We need a pull handle for the end doors of a lab robot's cabinet. It tilts the door out for service. People will also use it to drag the whole 236 kg robot when its brakes are released: rolling drag and a 3° ramp come to about 200 N.

The door is 1.5 mm sheet. Behind it is a plate with two M5 threads, 94 mm apart on a level line and 6 mm deep. Screws go in from the front. The handle may stand out 50 mm at most and should leave 25 mm behind it for gloved fingers. It should be easy to spot. The shop has no budget for a mould, and we need 40 a year.

Forty a year without a mould points to printing. PETG is tough, takes solvent wipes better than brittle plastics, and comes in orange.

The handle is a bow 34 mm high, with a bar 8 mm thick and 19 mm wide. That leaves 26 mm behind the bar and at least 68 mm between the legs, enough for three gloved fingers. Taking the bar as simply supported, 200 N gives 200 × 68 / 4 = 3,400 N mm over 203 mm³: 17 MPa, roughly a third of what PETG bears.

That holds only along the layers. So it is printed lying on its side, solid, with the layers running through bar and legs in one piece.

The screw heads sit on 6 mm of foot, in recesses 11 mm wide and open to the outside, where a key gets in straight.

The part in build123d (millimetres):

```python
"""Handle."""

import math
from build123d import *

HANDLE_PITCH = 94
HANDLE_OUT = 34
CLEAR = {2: 2.4, 2.5: 2.9, 3: 3.4, 4: 4.5, 5: 5.5, 6: 6.6, 8: 9, 10: 11, 12: 13}
CUT = Mode.SUBTRACT
SIDES = (-1, 1)


def outline(corners, plane=Plane.XY):
    """A sketch through corners (u, v); a third number chamfers that corner or, if negative, rounds it."""
    spots, runs = [Vector(c[0], c[1]) for c in corners], []
    for k, corner in enumerate(corners):
        here, size = spots[k], corner[2] if len(corner) > 2 else 0
        back, on = (spots[k - 1] - here).normalized(), (spots[(k + 1) % len(spots)] - here).normalized()
        half = math.radians(back.get_angle(on)) / 2
        leg = size if size >= 0 else -size / math.tan(half)
        middle = [here + (back + on).normalized() * (size - size / math.sin(half))] if size < 0 else []
        runs.append([here + back * leg, *middle, here + on * leg])
    edges = []
    for run, following in zip(runs, runs[1:] + runs[:1]):
        if len(run) == 3:
            edges.append(Edge.make_three_point_arc(*run))
        elif (run[1] - run[0]).length > 1e-6:
            edges.append(Edge.make_line(*run))
        if (following[0] - run[-1]).length > 1e-6:
            edges.append(Edge.make_line(run[-1], following[0]))
    return plane.location * Face(Wire(edges))


def prism(corners, start, end, plane=Plane.XY, mode=Mode.ADD):
    extrude(outline(corners, plane.offset(start)), end - start, dir=plane.z_dir, mode=mode)


def rectangle(w, h, corner=0, at=(0, 0)):
    return [(at[0] + a * w / 2, at[1] + b * h / 2, corner) for a, b in ((-1, -1), (1, -1), (1, 1), (-1, 1))]


def on(frame, places, lift=0):
    return [frame * place * Pos(0, 0, lift) for place in places]


def open_up(places, d, depth):
    """Round holes, from each place down against its z."""
    add([place * Pos(0, 0, -depth) * Solid.make_cylinder(d / 2, depth) for place in places], mode=CUT)


HANDLE_SCREWS = [Pos(b * HANDLE_PITCH / 2, 0) for b in SIDES]

x, h = HANDLE_PITCH / 2, HANDLE_OUT
half = [(x - 9, 0), (x + 9, 0), (x + 9, 9, -3), (x - 5, h, -6)]
with BuildPart() as handle:
    prism([(x - 13, h - 8, -4)] + half + [(-c[0], *c[1:]) for c in reversed(half)] + [(13 - x, h - 8, -4)], -9.5, 9.5, Plane.XZ)
    open_up(on(Pos(0, 0, h), HANDLE_SCREWS), CLEAR[5], h)
    for a in SIDES:
        prism(rectangle(16, 11, at=(a * (x + 2.5), 0)), 6, h, mode=CUT)

result = handle.part
```
